- Joins a welding robot's elbow drive (J3) to its forearm's roll drive (J4).
- Datum: the J3 axis, and the plane square to it that holds the J4 axis, 182 above.
- J3 reducer: seat 72 beside that plane, spigot 110, twelve M6 on 122. Its motor, 80 square, sits 36 further in, on four M6 on 90. Peak 610 N m.
- J4 reducer: face 262 ahead, body 110, twelve M5 on 130. Peak tilt 390 N m.
- J4 motor, 60 square and 135 long, lies 51 above the J4 axis, on a plate bolted 10 ahead of J3 by four M5, 76 high by 86 wide, centred 203 up, with two 5 mm dowels.
- Wire feeder, 6.5 kg: four M6, 100 by 36, centred 105 ahead and 290 up.
- A hard stop on two 10 mm dowels below J3 takes 13 kN at its tip, 80 beside the plane.
- Cables, on the J3 reducer's side: a harness bracket on two M8 through bolts, one 62 ahead and 58 up, the other 88 ahead and 96 up; an M16 x 1.5 gland for the J4 motor's leads, 170 ahead and 215 up.
- Zero of J3 and of J4: a notch each for a 4 mm gauge pin.
- Spatter. 100 a year; weight loads the shoulder.

Two crossed drives in one light, closed body call for a casting, and at 100 a year for sand: A356 hardened to T6, cast on its side, with one core for the J4 room and one for the J3 motor's recess. Outer walls have 1.2° or more of draft.

The J4 room has 7 walls and is open at the nose and through a window of 108 by 72 at the back, where the motor goes in on its plate. Two dowel holes there let the plate be set true to the nose.

The J3 drum is 149 across at the seat, so 10 of metal stand outside the M6 threads. The peak of 610 N m puts about 830 N on each screw. The J4 tilt pulls an M5 with about 1 kN, and its thread is 13 deep for the soft metal. The hard stop loads the casting most: its dowels stand 32 apart, and if they held it alone, 13 kN at the tip would put 13 x 86 / 32 = 35 kN on the nearer one, or 233 MPa on the 15 that it sits deep. Round a pin A356 bears about 250 in T6. But 233 is only the mean: a dowel has no head, so it tips, and the hole's mouth would get about four times as much, 930 MPa, and be crushed. So a cheek 25 thick and 20 high stands along each side of the stop's foot. The two take the blow over 50 of length, with at most 13000 / (50 x 20) + 6 x 13000 x 71 / (20 x 50²) = 124 MPa. A356 yields at about 165 in T6, which cheeks 15 high would reach, and at far less as cast, so the drawing calls for T6. One cheek gets up to 35 kN, and over the 40 of its length that carry them its root bends with 35000 x 10 / (40 x 25² / 6) = 84 MPa. The cheeks end 20 short of the stop's head, so that its neck can still bend, and add about 0.3 kg. The slot between them is milled to 30 H7 and left unpainted. The stop's designer is asked for a foot of 30 h7, also without paint: it then has at most 0.04 of play in the slot, against 0.1 on its dowels, and meets the cheeks first. Even so, after a crash at full speed, gauge the slot and both holes before a new stop goes on, and scrap the housing if the slot is over 30.05 wide or a dowel has worked loose. A web with two pockets ties drum and body together. J3 seat, J3 motor face, feeder pad, stop seat, nose and back each take a set-up.

CAD program (CadQuery, mm):

```python
"""Elbow housing, of A356 in T6. The origin lies on the J3 axis, in the plane that holds the J4 axis; X points ahead, Y up, and Z along the J3 axis toward its reducer."""

import math
import cadquery as cq

ELBOW_UP = 182
DRAFT = 1.2  # of the sand castings
PIN_FIT = 0.02  # a dowel's hole is reamed this much under size where it is pressed in, and over size where a part slips on
NOTCH_W = 4.04
NOTCH_DEEP = 4
J3_NOTCH_R = 73
J4_NOTCH_R = 75.5
SMALL = dict(seat=40, room=59, motor=76, spigot=110, pcd=122, n=12, m=6)
M80 = dict(pilot=70, pcd=90, m=6)
WAVE4 = dict(pcd=130, n=12, m=5, body=110)
FINGER = dict(head_l=20, foot_w=30, edge=10, tip_z=86)
SMALL_FINGER = dict(neck_l=30, pin=10, span=32)
STOP_CHEEK = dict(t=25, h=20, start=40, play=0.02)  # one along each side of the stop's foot, from start behind its tip; they take the blow before the dowels do
SEAT_Z = 72  # the face that takes the J3 reducer
STOP_OFF = 4
ELBOW_R, ELBOW_NEAR, ELBOW_WALL, ELBOW_BACK, ELBOW_NOSE, NOSE_R, NOSE_SIDE = 76, -28, 7, 10, 262, 77, 74.5
ELBOW_ROWS = [(ELBOW_BACK, 128, 278, -56, 56, 4, 0), (60, 121, 279, -60, 60, 4, 0), (150, 116, 277, -62, 62, 4, 0), (200, 113, 267, -66, 66, 3.3, 0), (238, 106, 260, -73, 73, 2.3, 0),
              (ELBOW_NOSE, ELBOW_UP - NOSE_R, ELBOW_UP + NOSE_R, -NOSE_SIDE, NOSE_SIDE, 2, 0)]
ELBOW_WEB = [(-70, 22), (-42, 98), (16, 122), (16, 150), (175, 150), (112, 94), (70, 22)]
ELBOW_POCKETS = [[(-46, 60), (-33, 91), (4, 106), (4, 75)], [(14, 74), (14, 108), (108, 106), (62, 44)]]
ELBOW_CLAMPS = [(-20, 84), (26, 96), (62, 58), (88, 96)]  # hold the casting on the mill; the last two then take the harness's bracket
ELBOW_WINDOW, ELBOW_MID, ELBOW_WEB_Z = (108, 72), 203, 52
GLAND_AT, GLAND_Z, GLAND_BOSS = (170, 215), 66, 32  # the J4 motor's leads come in here
FEEDER_PAD, FEEDER_PAD_X, FEEDER_PAD_Y, FEEDER_PAD_HOLES = (130, 60), 105, 290, (100, 36)
J4_PLATE_SCREWS = (76, 86)
J4_PLATE_PINS = [(-20, 45), (20, -45)]
PITCH = {5: 0.8, 6: 1}
CORE = {5: 4.2, 6: 5}
CLEAR = {8: 9}


def ring(pcd, count, start=0):
    angles = [math.radians(start + 360 * k / count) for k in range(count)]
    return [(pcd / 2 * math.cos(a), pcd / 2 * math.sin(a)) for a in angles]


def corners(across, along):
    return [(i * across / 2, j * along / 2) for i in (-1, 1) for j in (-1, 1)]


def placed(tool, plane, points=((0, 0),)):
    """Copies of a tool at points of a plane, with its z along the normal."""
    return cq.Compound.makeCompound([tool.val().moved(cq.Location(plane) * cq.Location(cq.Vector(*p))) for p in points])


def revolved(points):
    """A solid about Z, from (diameter, z) corners."""
    return cq.Workplane("XZ").polyline([(d / 2, z) for d, z in points]).close().revolve(360, (0, 0, 0), (0, 1, 0))


def block(x0, x1, y0, y1, z0, z1):
    centre = ((x0 + x1) / 2, (y0 + y1) / 2, (z0 + z1) / 2)
    return cq.Workplane("XY", origin=centre).box(x1 - x0, y1 - y0, z1 - z0)


def tap(m, depth):
    """A blind thread down from the origin; the core drill goes three pitches deeper."""
    drilled = depth + 3 * PITCH[m]
    return revolved([(0, 0.5), (m, 0.5), (m, -depth), (CORE[m], -depth), (CORE[m], -drilled), (0, -drilled - 0.3 * CORE[m])])


def reamed(d, depth):
    """A blind reamed hole down from the origin, with the drill's point."""
    return revolved([(0, 0.5), (d, 0.5), (d, -depth), (0, -depth - 0.3 * d)])


def drafted_disc(r, low, high, mid=0):
    """A drum along Z that narrows both ways from the parting at mid."""
    slope = math.tan(math.radians(DRAFT))
    return revolved([(0, low), (2 * (r - slope * (mid - low)), low), (2 * r, mid), (2 * (r - slope * (high - mid)), high), (0, high)])


def drafted_prism(points, low, high):
    """A rib or pad along Z that narrows both ways from the parting at 0."""
    wire = cq.Wire.makePolygon([cq.Vector(x, y, 0) for x, y in points], close=True)
    ends = [wire.offset2D(-abs(z) * math.tan(math.radians(DRAFT)), "intersection")[0].moved(cq.Location(cq.Vector(0, 0, z))) for z in (low, high)]
    return cq.Workplane(obj=cq.Solid.makeLoft([ends[0], wire, ends[1]], True))


def rectangle(x0, x1, y0, y1):
    return [(x0, y0), (x1, y0), (x1, y1), (x0, y1)]


def loft_section(x, y0, y1, z0, z1, n, mid, slope):
    """The outline across X at x: y0 to y1 wide at height mid, z0 to z1 high. n: 2 an ellipse, 3 full, 6 nearly square. Both halves lean in from mid by slope, the draft."""
    y, half, edges = (y0 + y1) / 2, (y1 - y0) / 2, []
    for high in (z1 - mid, z0 - mid):
        lean = min(slope * abs(high), 0.6 * half)
        turns = [k * math.pi / 400 for k in range(401)]
        rise = [abs(math.sin(t)) ** (2 / n) if 0 < k < 400 else 0 for k, t in enumerate(turns)]
        fine = [cq.Vector(x, y + (half - lean * r) * math.copysign(abs(math.cos(t)) ** (2 / n), math.cos(t)), mid + high * r) for t, r in zip(turns, rise)]
        run = [0]
        for a, b in zip(fine, fine[1:]):
            run.append(run[-1] + (b - a).Length)
        points = [fine[0]]
        for k in range(1, 12):
            s = run[-1] * k / 12
            i = sum(r <= s for r in run) - 1
            points.append(fine[i] + (fine[i + 1] - fine[i]) * ((s - run[i]) / (run[i + 1] - run[i])))
        points.append(fine[-1])
        ways = [cq.Vector(0, -lean, way * high).normalized() * (run[-1] / 12) for way in (1, -1)]
        edges.append(cq.Edge.makeSpline(points, tangents=ways, parameters=list(range(13)), scale=False))
    return cq.Wire.assembleEdges(edges)


def even(rows):
    """Rows at even steps, on curves that pass through the given ones and never overshoot them: a loft through uneven sections bulges."""
    steps = [math.hypot(b[0] - a[0], max(abs(v - u) for u, v in zip(a[1:5], b[1:5]))) for a, b in zip(rows, rows[1:])]
    rates = [[(v - u) / h for u, v in zip(a, b)] for a, b, h in zip(rows, rows[1:], steps)]
    slopes = [rates[0], *([2 * p * q / (p + q) if p * q > 0 else 0 for p, q in zip(a, b)] for a, b in zip(rates, rates[1:])), rates[-1]]
    out, count = [], min(max(round(sum(steps) / 15), 20), 40)
    for i in range(count):
        s, k = i * sum(steps) / (count - 1), 0
        while k < len(steps) - 1 and s > steps[k]:
            s, k = s - steps[k], k + 1
        t, h = s / steps[k], steps[k]
        out.append([(1 + 2 * t) * (1 - t) ** 2 * a + t * (1 - t) ** 2 * h * p + t * t * (3 - 2 * t) * b + t * t * (t - 1) * h * q
                    for a, b, p, q in zip(rows[k], rows[k + 1], slopes[k], slopes[k + 1])])
    return out


def inside(rows, wall, past=1.0):
    """The rows of the room inside a wall, which runs past the open ends."""
    out = []
    for k, r in enumerate(rows):
        a, b = rows[max(k - 1, 0)], rows[min(k + 1, len(rows) - 1)]
        sides = [r[i] + wall * math.hypot(1, (b[i] - a[i]) / (b[0] - a[0])) * (1 if i % 2 else -1) for i in range(1, 5)]
        out.append((r[0], *sides, *r[5:]))
    out[0] = (out[0][0] - past, *out[0][1:])
    out[-1] = (out[-1][0] + past, *out[-1][1:])
    return out


def body(rows, draft=1.5):
    """A smooth solid along X through rows (x, y0, y1, z0, z1, n, mid)."""
    rows = even(rows)
    near = [(rows[max(k - 1, 0)], rows[min(k + 1, len(rows) - 1)]) for k in range(len(rows))]
    steep = [min(math.hypot(1, max(abs(b[1] - a[1]), abs(b[2] - a[2])) / (b[0] - a[0])), 4) for a, b in near]
    return cq.Workplane(obj=cq.Solid.makeLoft([loft_section(*r, math.tan(math.radians(draft)) * s) for r, s in zip(rows, steep)]))


J3_MOTOR_Z = SEAT_Z + SMALL["seat"] - SMALL["motor"]
J3_SEAT = cq.Plane((0, 0, SEAT_Z), (1, 0, 0), (0, 0, 1))
J3_GEAR = cq.Plane((0, 0, SEAT_Z + SMALL["seat"]), (1, 0, 0), (0, 0, -1))
J3_MOTOR = cq.Plane((0, 0, J3_MOTOR_Z), (1, 0, 0), (0, 0, -1))
J4_GEAR = cq.Plane((ELBOW_NOSE, ELBOW_UP, 0), (0, 1, 0), (1, 0, 0))
ELBOW_REAR = cq.Plane((ELBOW_BACK, ELBOW_MID, 0), (0, 1, 0), (-1, 0, 0))
GLAND_SEAT = cq.Plane((*GLAND_AT, GLAND_Z), (1, 0, 0), (0, 0, 1))
FEEDER_SEAT = cq.Plane((FEEDER_PAD_X, FEEDER_PAD_Y, 0), (1, 0, 0), (0, 1, 0))
# Where the arm stop sits on the drum: z outward, y along the joint's axis
STOP_SEAT = cq.Plane((0, -ELBOW_R - STOP_OFF, FINGER["tip_z"]), (1, 0, 0), (0, -1, 0))
ELBOW_NOTCHES = [
    cq.Plane((J3_NOTCH_R, 0, SEAT_Z), (1, 0, 0), (0, 0, 1)),
    cq.Plane((ELBOW_NOSE, ELBOW_UP - J4_NOTCH_R, 0), (0, -1, 0), (1, 0, 0)),
]

# The casting's outside
elbow = (
    body(ELBOW_ROWS)
    .union(drafted_disc(ELBOW_R, ELBOW_NEAR, SEAT_Z))
    .union(drafted_prism(ELBOW_WEB, ELBOW_NEAR + 2, ELBOW_WEB_Z))
    .union(drafted_prism(rectangle(-17, 17, -ELBOW_R - STOP_OFF - 3.5, -ELBOW_R + 10), -22, SEAT_Z))
)

# Stop cheeks, as cast: 1 larger outside, for the draft, and with 3 to mill off toward the stop's foot
near, far = FINGER["foot_w"] / 2 - 3, FINGER["foot_w"] / 2 + STOP_CHEEK["t"] + 1
for x0, x1 in ((-far, -near), (near, far)):
    cheek = rectangle(x0, x1, -ELBOW_R - STOP_OFF - STOP_CHEEK["h"] - 1, -ELBOW_R + 20)
    elbow = elbow.union(drafted_prism(cheek, -22, FINGER["tip_z"] - STOP_CHEEK["start"]))

feeder_pad = rectangle(FEEDER_PAD_X - FEEDER_PAD[0] / 2, FEEDER_PAD_X + FEEDER_PAD[0] / 2, FEEDER_PAD_Y - 34, FEEDER_PAD_Y + 3)
elbow = (
    elbow
    .union(drafted_disc(GLAND_BOSS / 2, 50, GLAND_Z + 3, 52).translate((*GLAND_AT, 0)))
    .union(drafted_prism(feeder_pad, -FEEDER_PAD[1] / 2, FEEDER_PAD[1] / 2))
)

# The room of the J4 drive
window_y = ELBOW_MID + 8
window = block(
    ELBOW_BACK - 26, ELBOW_BACK + 24,
    window_y - ELBOW_WINDOW[0] / 2, window_y + ELBOW_WINDOW[0] / 2,
    -ELBOW_WINDOW[1] / 2, ELBOW_WINDOW[1] / 2,
).edges("|X").fillet(8)
room = (
    body(inside(ELBOW_ROWS, ELBOW_WALL))
    .intersect(block(ELBOW_BACK + 18, ELBOW_NOSE - 26, 0, 300, -100, 100))
    .union(window)
)
elbow = elbow.cut(room)

# The J3 motor's recess with the two pockets of the web
recess_deep = ELBOW_NEAR - J3_MOTOR_Z - 15
elbow = elbow.cut(cq.Workplane("XY", origin=(0, 0, J3_MOTOR_Z - 3)).circle(ELBOW_R - 13).extrude(recess_deep))
for pocket in ELBOW_POCKETS:
    elbow = elbow.cut(
        cq.Workplane("XY", origin=(0, 0, J3_MOTOR_Z - 3)).polyline(pocket).close().extrude(recess_deep).edges("|Z").fillet(6)
    )

# Bores and threads that join the J3 reducer's case to its motor
seat, spigot, gear_room, motor, pilot = SMALL["seat"], SMALL["spigot"], SMALL["room"], SMALL["motor"], M80["pilot"]
reducer_bore = revolved([
    (0, seat - 1), (spigot + 4, seat - 1), (spigot, seat + 1), (spigot, gear_room),
    (pilot + 1, gear_room), (pilot, gear_room + 0.5), (pilot, motor + 1), (0, motor + 1),
])
grease_places = [(5.5 - spigot / 2, 0), (spigot / 2 - 5.5, 0)]
elbow = (
    elbow
    .cut(cq.Workplane(J3_MOTOR).circle(ELBOW_R - 17).extrude(5))
    .cut(placed(reducer_bore, J3_GEAR))
    .cut(placed(tap(SMALL["m"], 2 * SMALL["m"] + 2), J3_SEAT, ring(SMALL["pcd"], SMALL["n"], 180 / SMALL["n"])))
    .cut(placed(tap(M80["m"], 2 * M80["m"] - 2), J3_MOTOR, ring(M80["pcd"], 4, 45)))
    .cut(cq.Workplane(J3_MOTOR).pushPoints(grease_places).circle(3).extrude(-(motor - gear_room + 1)))  # M6 grease inlet and outlet
)

# The stop's seat; its tip lies at the seat's origin, and its foot toward -Y. The holes go through the wall of the motor's recess
span = SMALL_FINGER["span"]
finger_length = FINGER["head_l"] + SMALL_FINGER["neck_l"] + span + 2 * FINGER["edge"]
screw_y = FINGER["edge"] + span / 2 - finger_length
slot_w, slot_l = FINGER["foot_w"] + STOP_CHEEK["play"], finger_length + 10
elbow = (
    elbow
    .cut(cq.Workplane(STOP_SEAT).moveTo(0, -STOP_CHEEK["start"] / 2).rect(44, STOP_CHEEK["start"]).extrude(10))
    .cut(cq.Workplane(STOP_SEAT).moveTo(0, -slot_l / 2).rect(slot_w, slot_l).extrude(STOP_CHEEK["h"] + 5))  # between the cheeks, and out at the back
    .cut(cq.Workplane(STOP_SEAT).moveTo(0, screw_y).circle(5).extrude(-20))  # M10
    .cut(
        cq.Workplane(STOP_SEAT)
        .pushPoints([(0, screw_y + span / 2), (0, screw_y - span / 2)])
        .circle((SMALL_FINGER["pin"] - PIN_FIT) / 2)
        .extrude(-20)
    )
)

# Clamp holes and the gland's seat
elbow = (
    elbow
    .cut(cq.Workplane("XY").pushPoints(ELBOW_CLAMPS).circle(CLEAR[8] / 2).extrude(200, both=True))
    .cut(cq.Workplane(GLAND_SEAT).circle(GLAND_BOSS / 2 + 2).extrude(5))
    .cut(cq.Workplane(GLAND_SEAT).circle(8).extrude(-18))  # M16 x 1.5
)

# The J4 reducer's seat, and the plate at the rear
j4_bore = revolved([(0, -32), (WAVE4["body"], -32), (WAVE4["body"], -0.5), (WAVE4["body"] + 3, 1), (0, 1)])
elbow = (
    elbow
    .cut(placed(j4_bore, J4_GEAR))
    .cut(placed(tap(WAVE4["m"], 13), J4_GEAR, ring(WAVE4["pcd"], WAVE4["n"])))
    .cut(placed(tap(5, 12), ELBOW_REAR, corners(*J4_PLATE_SCREWS)))
    .cut(placed(reamed(5 - PIN_FIT, 12), ELBOW_REAR, J4_PLATE_PINS))
)

# Notches for the mastering gauge in a rim: down from each place, and open toward its +X
notch = (
    cq.Workplane("XY", origin=(0, 0, -NOTCH_DEEP))
    .moveTo(10, -NOTCH_W / 2)
    .lineTo(0, -NOTCH_W / 2)
    .threePointArc((-NOTCH_W / 2, 0), (0, NOTCH_W / 2))
    .lineTo(10, NOTCH_W / 2)
    .close()
    .extrude(NOTCH_DEEP + 1)
)
for place in ELBOW_NOTCHES:
    elbow = elbow.cut(placed(notch, place))

# The feeder's pad
elbow = (
    elbow
    .cut(cq.Workplane(FEEDER_SEAT).rect(200, 100).extrude(10))
    .cut(placed(tap(6, 12), FEEDER_SEAT, corners(*FEEDER_PAD_HOLES)))
)

result = elbow
```
